We want a tyre for a 0.9 kg robot that balances on two wheels, so grip and a steady rolling radius count more than wear. Datum: the wheel's middle plane on the axle.

The rim is 26.5 mm wide with a 48.6 mm barrel. At each edge is a lip, 52 mm across and 1.2 mm wide. A rib 1 mm high lies from 9.0 to 10.2 mm off the middle, which leaves a seat of 1.85 mm beside the lip. A foam ring, 63 mm outside and 16 mm wide, goes inside the tyre.

Rolling diameter: 66 to 72 mm. It passes 0.2 N m, needs a friction coefficient of at least 0.4 on dry hard floors, and carries up to 55 N when someone leans on the robot. It is fitted by hand, without glue. The yearly need is 4,000.

Natural rubber grips dry floors well above 0.4 and stretches enough to be fitted by hand. It is pressed and cured round a ring core, then stripped off it.

Without glue, the beads must do the holding. I mould them to 46.6 mm, so the 48.6 mm barrel stretches them by 4%. They are 1.75 mm thick and drop between lip and rib with 0.1 mm to spare. The recess for each lip is moulded 0.7 mm small in radius, because it widens along with the bead.

The outside is 69 mm across and as wide as the rim. The carcass is 2 mm thick under the tread at the middle and leans on the foam ring, so the rolling radius changes little under load. The sides are about 3 mm thick.

The tread is 1 mm deep, with hooked blocks and shoulder blocks in 24 pitches. It falls 0.5 mm from the middle to the shoulder. Four mould segments draw outward to free it.

CAD program (CadQuery, mm):

```python
"""Tyre."""

import cadquery as cq

TYRE_R, TYRE_W = 34.5, 26.5
TYRE_CROWN = 0.5  # fall of the tread from its middle to the shoulder
SHOULDER_Z, SHOULDER_R, SIDEWALL_R = 10.8, 4.2, 30.5
SIDEWALL_RINGS, RING_W, RING_DEPTH = (27.2, 28.3), 0.6, 0.2  # two fine grooves round the rim
TREAD_DEPTH, TREAD_PITCHES = 1, 24
HOOK_BLOCK = [(-6.3, 5.2), (-6.3, 0.8), (-4.9, -1.8), (1.8, -1.8), (1.8, 1.8), (-2.9, 1.8), (-4.3, 5.9)]  # along the axle, round the tyre
HOOK_SIPE = [(-5.4, 3.6), (-4.6, -0.45), (0.7, -0.45), (0.7, 0.45), (-3.9, 0.45), (-4.6, 3.8)]
SHOULDER_IN, SHOULDER_HALF, SHOULDER_RIB, SHOULDER_TURN = 7.1, 4.05, 1.4, 6
TYRE_INSIDE_R, TYRE_INSIDE_Z = 31.5, 10.3
BEAD_STRETCH = 1  # 4% of stretch, which grips with over three times the stall torque
RECESS_STRETCH, RECESS_LEAD_IN = 0.7, 0.5  # the recess for the rim's lip widens with the bead, so it too is moulded small
LIP_R, LIP_T, LIP_RISE = 26, 1.2, 0.15  # the rise is the draft of the lip's back
BARREL_R = 24.3


def mirrored(points):
    """The same points on the other side of the tyre, in reverse order."""
    return [(r, -z) for r, z in reversed(points)]


def carcass_section():
    """The tyre without its tread: a shell with a bead on each side."""
    top, side, bead_r, bead_z = TYRE_R - TREAD_DEPTH, TYRE_W / 2, BARREL_R - BEAD_STRETCH, TYRE_W / 2 - LIP_T
    shoulder, wall, recess_r = (top - TYRE_CROWN, SHOULDER_Z - TREAD_DEPTH), (SIDEWALL_R - TREAD_DEPTH, side), LIP_R - RECESS_STRETCH
    rings = [corner for r in reversed(SIDEWALL_RINGS) for corner in ((r + RING_W / 2, side), (r, side - RING_DEPTH), (r - RING_W / 2, side))]
    bead = [wall, *rings, (LIP_R, side), (recess_r, side - RECESS_LEAD_IN), (recess_r, bead_z + LIP_RISE), (BARREL_R, bead_z), (bead_r, bead_z), (bead_r, TYRE_INSIDE_Z),
            (TYRE_INSIDE_R - 2, TYRE_INSIDE_Z)]
    return (
        cq.Workplane("XZ")
        .moveTo(shoulder[0], -shoulder[1])
        .threePointArc((top, 0), shoulder)
        .radiusArc(wall, -SHOULDER_R)
        .polyline(bead)
        .radiusArc((TYRE_INSIDE_R, TYRE_INSIDE_Z - 2), 2)
        .lineTo(TYRE_INSIDE_R, 2 - TYRE_INSIDE_Z)
        .radiusArc((TYRE_INSIDE_R - 2, -TYRE_INSIDE_Z), 2)
        .polyline(mirrored(bead))
        .radiusArc((shoulder[0], -shoulder[1]), -SHOULDER_R)
        .close()
    )


def tread_section():
    """The band that the blocks are cut from; it reaches into the carcass."""
    shoulder, wall = (TYRE_R - TYRE_CROWN, SHOULDER_Z), (SIDEWALL_R + 0.5, TYRE_W / 2 - 0.25)
    inside = [wall, (wall[0] - 1.5, wall[1] - 0.5), (TYRE_INSIDE_R + 0.8, SHOULDER_Z - 1)]
    return (
        cq.Workplane("XZ")
        .moveTo(shoulder[0], -shoulder[1])
        .threePointArc((TYRE_R, 0), shoulder)
        .radiusArc(wall, -SHOULDER_R)
        .polyline([*inside, *mirrored(inside)])
        .radiusArc((shoulder[0], -shoulder[1]), -SHOULDER_R)
        .close()
    )


def shoulder_outline(inset):
    """A shoulder block of the tread, inset from its edge; it runs out over the side."""
    inner, half, bevel = -SHOULDER_IN - inset, SHOULDER_HALF - inset, 1.7 - 0.4 * inset
    return [(-TYRE_W, -half), (inner - bevel, -half), (inner, bevel - half), (inner, half - bevel), (inner - bevel, half), (-TYRE_W, half)]


def tread_pitch():
    """The blocks of one pitch: a hook with its sipe and a shoulder block, then the same turned half round."""
    tangent = cq.Plane(origin=(SIDEWALL_R - 3 * TREAD_DEPTH, 0, 0), xDir=(0, 0, -1), normal=(1, 0, 0))
    hook = (
        cq.Workplane(tangent)
        .polyline(HOOK_BLOCK).close()
        .polyline(HOOK_SIPE).close()
        .extrude(TYRE_R - LIP_R)
    )
    shoulder = (
        cq.Workplane(tangent)
        .polyline([*shoulder_outline(0), *reversed(shoulder_outline(SHOULDER_RIB))]).close()
        .polyline(shoulder_outline(2 * SHOULDER_RIB)).close()
        .extrude(TYRE_R - LIP_R)
        .rotate((0, 0, 0), (0, 0, 1), SHOULDER_TURN)
    )
    band = tread_section().revolve(360, (0, 0, 0), (0, 1, 0))
    half = hook.union(shoulder).intersect(band).solids()
    turned = half.rotate((0, 0, 0), (1, 0, 0), 180).rotate((0, 0, 0), (0, 0, 1), 180 / TREAD_PITCHES)
    return half.add(turned)


pitch = tread_pitch()
blocks = [block for k in range(TREAD_PITCHES) for block in pitch.rotate((0, 0, 0), (0, 0, 1), 360 / TREAD_PITCHES * k).vals()]
tyre = carcass_section().revolve(360, (0, 0, 0), (0, 1, 0)).union(cq.Workplane().newObject(blocks))

result = tyre
```
